Mount for the feed motor of a small wall drill, flushed with water. Thrust 120 N, 150 N at most, along x. Three a year.

Origin on the tool drum's pivot: x along the drill, y forward.
- Hangs from a bridge whose underside is z 33; M4 screws come down at x 14, y 76 and 106.
- Also meets a cheek at y 52; one M4 screw at x 14, z 25.
- Motor: NEMA 11, 28 mm square, 22 mm boss, four M2.5 threads on a 23 mm square. Axis y 96, z −21; its face is at x 9 and its screw points to +x.
- An M5 × 0.5 sensor at y 68, z 12 looks along +x.
- A 6 mm and a 4 mm tube cross side by side near y 91, z 23.
- A moving carriage sweeps everything below z −10.5 up to y 75.5. The drill's nut comes back to x 20. A cylinder starts at y 123.5.

A flat plate across the thrust is the simplest mount, and three a year are quickest milled from 6061. It fills x 9 to 19. That is 1 mm short of the returning nut, and 10 mm is enough to tap M4 into its edges.

The thrust acts 54 mm below the bridge: 150 N × 0.054 m = 8 N m. The plate hardly feels this, at under 10 MPa beside the tube window, but two screws in a 10 mm edge are a narrow foot. The third screw, through the cheek into the plate's rear edge, steadies it.

The lower rear corner is cut away to y 80 and z −9.5, so the carriage passes under it. What remains carries the motor, centred by its boss in a 22.1 mm hole. The motor's screws are sunk 3 mm into the far face, out of the nut's way. One 16 mm window lets both tubes through.

CAD program (FreeCAD, mm):

```python
"""Drill frame."""

import math
import FreeCAD as App
import Part
from FreeCAD import Vector

RIGHT = Vector(1, 0, 0)
LEFT = Vector(-1, 0, 0)
BEHIND = Vector(0, -1, 0)
UP = Vector(0, 0, 1)

PITCH = {2: 0.4, 2.5: 0.45, 3: 0.5, 4: 0.7, 5: 0.8, 6: 1, 7: 1, 8: 1.25, 12: 1.5, 16: 1.5, 20: 1.5, 24: 1.5, 30: 1}
CLEARANCE = {2: 2.4, 2.5: 2.9, 3: 3.4, 4: 4.5, 5: 5.5, 6: 6.6, 8: 9}
CAP_HEAD = {2: 3.8, 2.5: 4.5, 3: 5.5, 4: 7, 5: 8.5, 6: 10, 8: 13}  # ISO 4762
DRUM_Y = (52, 182)
BRIDGE_Z = (33, 45)
FRAME_X, FRAME_Y, FEED_Y, FEED_Z = (9, 19), (DRUM_Y[0], 120), 96, -21
FRAME_SCREWS = dict(m=4, length=16, grip=6, way=UP,
                    places=[Vector(sum(FRAME_X) / 2, y, BRIDGE_Z[0] + 6) for y in (76, 106)])
FRAME_FOOT_SCREW = dict(m=4, length=10, grip=5, way=BEHIND,
                        places=[Vector(sum(FRAME_X) / 2, DRUM_Y[0] - 5, 25)])
FEED_MOTOR = Vector(FRAME_X[0], FEED_Y, FEED_Z)
FEED_SIDE = 28
FEED_MOTOR_SCREWS = dict(m=2.5, length=10, grip=7, way=RIGHT, sink=3,
                         places=[FEED_MOTOR + Vector(7, y, z) for y in (-11.5, 11.5) for z in (-11.5, 11.5)])
FEED_RAIL_Z = -24
TRUCK_W = 27
HOME_SENSOR = Vector(FRAME_X[0], 68, 12)
FRAME_WINDOW = (91, 23)


def drilled(places, way, d, depth):
    """Holes that start at the places and run against way."""
    return [Part.makeCylinder(d / 2, depth, place, way * -1) for place in places]


def tapped(places, way, m, depth, blind=True):
    """A thread at its major diameter; a blind one has the tap drill's run-on under it."""
    holes = drilled(places, way, m, depth)
    if blind:
        holes += drilled(places, way, m - PITCH[m], depth + 1.6 * PITCH[m])
    return holes


def tap_for(screws):
    m, grip, way = screws["m"], screws["grip"], screws["way"]
    mouths = [place - way * grip for place in screws["places"]]
    return tapped(mouths, way, m, screws["length"] - grip + 1.6 * PITCH[m])


def clear_for(screws):
    m, way, places = screws["m"], screws["way"], screws["places"]
    holes = drilled(places, way, CLEARANCE[m], screws["grip"])
    head_r = math.ceil(CAP_HEAD[m] + 0.5) / 2
    return holes + [Part.makeCylinder(head_r, screws["sink"], place, way) for place in places]


t, bottom, step = FRAME_X[1] - FRAME_X[0], FEED_Z - FEED_SIDE / 2 - 2, (FEED_Y - FEED_SIDE / 2 - 2, FEED_RAIL_Z + TRUCK_W / 2 + 1)

# Outline across x, with the inner corner of the step rounded
x, r = FRAME_X[0], 3.2
round_start = Vector(x, step[0] - r, step[1])
round_mid = Vector(x, step[0] - r + r * math.sqrt(0.5), step[1] - r + r * math.sqrt(0.5))
round_end = Vector(x, step[0], step[1] - r)
before = Part.makePolygon([
    Vector(x, FRAME_Y[0], BRIDGE_Z[0]),
    Vector(x, FRAME_Y[0], step[1]),
    round_start,
])
after = Part.makePolygon([
    round_end,
    Vector(x, step[0], bottom),
    Vector(x, FRAME_Y[1], bottom),
    Vector(x, FRAME_Y[1], BRIDGE_Z[0]),
    Vector(x, FRAME_Y[0], BRIDGE_Z[0]),
])
corner = Part.Arc(round_start, round_mid, round_end).toShape()
outline = Part.Wire(before.Edges + [corner] + after.Edges)
frame = Part.Face(outline).extrude(Vector(t, 0, 0))

holes = drilled([FEED_MOTOR + Vector(t, 0, 0)], RIGHT, 22.1, t)
holes += drilled([Vector(FRAME_X[1], *FRAME_WINDOW)], RIGHT, 16, t)
holes += tapped([HOME_SENSOR], LEFT, 5, t, blind=False)
holes += clear_for(FEED_MOTOR_SCREWS)
holes += tap_for(FRAME_SCREWS)
holes += tap_for(FRAME_FOOT_SCREW)
for hole in holes:
    frame = frame.cut(hole)

result = frame.removeSplitter()
Part.show(result)
```
